A roller presses each track belt's upper run down. This part is the fixed pin it turns on, and it cantilevers from an aluminium plate.

Take the plate's outer face as zero, outward positive. The plate has a slot 14.2 mm wide in a wall 10 mm thick. The pin is shifted ±10 mm along the slot by an M6 jack screw bearing on whatever sits in it, then clamped from behind by an M10 x 20 bolt with a 28 x 4 washer.

The roller fills 12.3 to 103.7 and has two plain bushes of 20 mm bore, at 14.3 to 34.3 and 83.7 to 103.7. A 4.5 mm cap, held by a central M6 x 16 countersunk screw, keeps it on and sits at 104.

Belt pull at the drive's peak loads the roller's middle with 3 kN. Expect grit and water. Six a year.

A 3 kN load 58 mm out from the plate makes this a bending problem, and the bushes fix the pin at 20 mm. That calls for steel: 42CrMo4, turned from bar in two set-ups.

At the root, 12 mm out, the moment is 3,000 × 46 = 138 Nm. On a 19.95 mm pin, less the tip of the bolt's hole, that is about 180 MPa. A 2 mm fillet eases the corner, and the first bush starts beyond it.

A foot 50 mm across and 12 thick spreads the moment over the plate. To tip it, the load must beat the bolt with 174 Nm / 25 mm = 7 kN.

The 14 mm spigot slides in the slot and takes the jack screw's push. It is 9 mm long in a 10 mm wall, so the washer clamps the plate and not the spigot. The M10 thread gives the bolt 15 mm of grip. The far end has an M6 thread for the cap.

Grit and water rule out steel that is only blackened: that hardly keeps rust off, and a rusted pin wears out its bushes. So the finished part is nitrocarburised and oxidised, with a hard layer of 10 to 20 µm, and the pin is greased as the roller goes on. The pin is turned to 19.95 mm and grows by about 0.01 mm across, which leaves 0.04 mm of play in the bushes.

The model, in OpenSCAD:

```openscad
// Roller axle.

$fn = 96;

ROLLER_FOOT = 12;
ROLLER_END = 104;
ROLLER_PIN = 20;
ROLLER_ROOT_R = 2;
ROLLER_SPIGOT = 14;
SLOT_WALL = 10;
PITCH = [[6, 1], [10, 1.5]];
edge = 0.5;  // lead-in chamfer on the outer edges
eps = 0.01;

// Nitrocarburised and oxidised after turning, which adds about 0.01 to the pin's diameter
pin = ROLLER_PIN - 0.05;
foot = 50;
end = 1 - SLOT_WALL;

// A blind tapped hole, down from the origin; it stands at its major diameter and ends in the drill's point.
module tapped(m, depth) {
    pitch = lookup(m, PITCH);
    core = m - pitch;
    bottom = -depth - 2 * pitch;
    rotate_extrude()
        polygon([
            [0, eps],
            [0, bottom - 0.3 * core],
            [core / 2, bottom],
            [core / 2, -depth],
            [m / 2, -depth],
            [m / 2, eps]
        ]);
}

// The half section of the turned piece, to be revolved about z.
module section() {
    spigot_r = ROLLER_SPIGOT / 2;
    foot_r = foot / 2;
    pin_r = pin / 2;
    steps = $fn / 4;
    polygon(concat(
        [
            [0, end],
            [spigot_r - edge, end],
            [spigot_r, end + edge],
            [spigot_r, 0],
            [foot_r - edge, 0],
            [foot_r, edge],
            [foot_r, ROLLER_FOOT - edge],
            [foot_r - edge, ROLLER_FOOT]
        ],
        [
            for (k = [0 : steps])
                let (a = 270 - 90 * k / steps)
                [pin_r + ROLLER_ROOT_R * (1 + cos(a)), ROLLER_FOOT + ROLLER_ROOT_R * (1 + sin(a))]
        ],
        [
            [pin_r, ROLLER_END - edge],
            [pin_r - edge, ROLLER_END],
            [0, ROLLER_END]
        ]
    ));
}

difference() {
    rotate_extrude() section();
    translate([0, 0, end]) rotate([180, 0, 0]) tapped(10, 17.5);
    translate([0, 0, ROLLER_END]) tapped(6, 15);
}
```
